This leg hangs from a trolley's chassis and holds one end of a fixed roller axle. Take the axle's centre, at its end face, as datum. The end face is 20 mm across, tapped M12, and bears on the leg. A 27 mm rim tube runs past overhead with its axis 15.5 mm inboard; a cross tube 50 mm wide meets it from inboard. Both have their undersides 107 mm above the axle. A roller disc of 200 mm diameter turns 5 mm inboard of the end face. The leg carries 1 kN upward and 200 N of side thrust, in wet surroundings with dirt from the floor. The yearly need is 200.

An angle bent from one sheet gives an upright face for the axle and a flat top to weld under both tubes. The top reaches 64 mm inboard, so it laps the cross tube by 35 mm beyond the rim. At 64 mm wide it leaves 7 mm beside that tube for a weld on each side.

Thickness is caught between strength and the disc. The upward load gives 18 N m and the side thrust 21 N m; on 4.76 mm sheet that is 39 N m / 242 mm³ = 161 MPa. In 3 mm sheet it would pass yield. The disc's top runs 2.2 mm below the bent flange; 6.35 mm sheet would leave only 0.7 mm.

The axle's bolt gets a 13.5 mm hole. The leg ends 30 mm below the axle with 8 mm corners. It is laser-cut S235, bent once, and powder coated with the chassis.

The part in build123d (millimetres):

```python
"""Front leg. The origin is the axle's centre at its end face; x points outboard and y up."""

import math
from build123d import *

T2 = 1.9
T3 = 3.04
T5 = 4.76
BEND_R = {T2: 2, T3: 4, T5: 6}
CLEAR = {3: 3.4, 4: 4.5, 5: 5.5, 6: 6.6, 8: 9, 10: 11, 12: 13.5}
FRAME_TOP = 232
BEARER_H = 25
FRAME_BOTTOM = FRAME_TOP - BEARER_H
FLANGE_D = 200
AXLE_Z = FLANGE_D / 2
LEG_IN, LEG_W, LEG_BOTTOM, FRONT_LEG_REACH = 254, 64, 70, 190


def filleted(points):
    """Lines and arcs through corners (x, y) or (x, y, radius)."""
    edges, here = [], Vector(points[0][:2])
    for before, point, after in zip(points, points[1:], points[2:]):
        corner, r = Vector(point[:2]), point[2] if len(point) > 2 else 0
        u, v = (Vector(before[:2]) - corner).normalized(), (Vector(after[:2]) - corner).normalized()
        half = math.radians(u.get_angle(v)) / 2
        start, end = corner + u * (r / math.tan(half)), corner + v * (r / math.tan(half))
        if (start - here).length > 1e-6:
            edges.append(Edge.make_line(here, start))
        if r:
            edges.append(Edge.make_three_point_arc(start, corner + (u + v).normalized() * (r / math.sin(half) - r), end))
        here = end
    return edges + [Edge.make_line(here, points[-1][:2])]


def face_up(edges):
    face = Face(Wire(edges)).clean()
    return face if face.normal_at().Z > 0 else -face


def sheet_faces(points, t, r):
    """The corners of both faces of a bent sheet, whose metal lies left of the line through points."""
    ways = [(Vector(b) - Vector(a)).normalized() for a, b in zip(points, points[1:])]
    near, far = [], []
    for point, u, v in zip(points, ways[:1] + ways, ways + ways[-1:]):
        turns_left = u.cross(v).Z > 0
        other = Vector(point) + Vector(-u.Y - v.Y, u.X + v.X) * (t / (1 + u.dot(v)))
        near.append((*point, r + t * turns_left))
        far.append((other.X, other.Y, r + t * (not turns_left)))
    return near, far


def folded(points, t, r=None):
    """The section of a bent sheet."""
    near, far = sheet_faces(points, t, r or BEND_R[t])
    ends = [Edge.make_line(near[k][:2], far[k][:2]) for k in (0, -1)]
    return face_up(filleted(near) + ends + filleted(far))


def discs(points, d, plane=Plane.XY):
    """Circles to drill or raise, on a plane."""
    return [plane * Face(Wire.make_circle(d / 2, Plane((x, y, 0)))) for x, y in points]


reach = FRONT_LEG_REACH

top = FRAME_BOTTOM - AXLE_Z
with BuildPart() as part:
    extrude(folded([(T5, LEG_BOTTOM - AXLE_Z), (T5, top), (reach - LEG_IN, top)], T5), amount=LEG_W / 2, both=True)
    fillet(part.edges().filter_by(Axis.X).group_by(Axis.Y)[0], 8)
    extrude(discs([(0, 0)], CLEAR[12], Plane.YZ), amount=T5, mode=Mode.SUBTRACT)

result = part.part
```
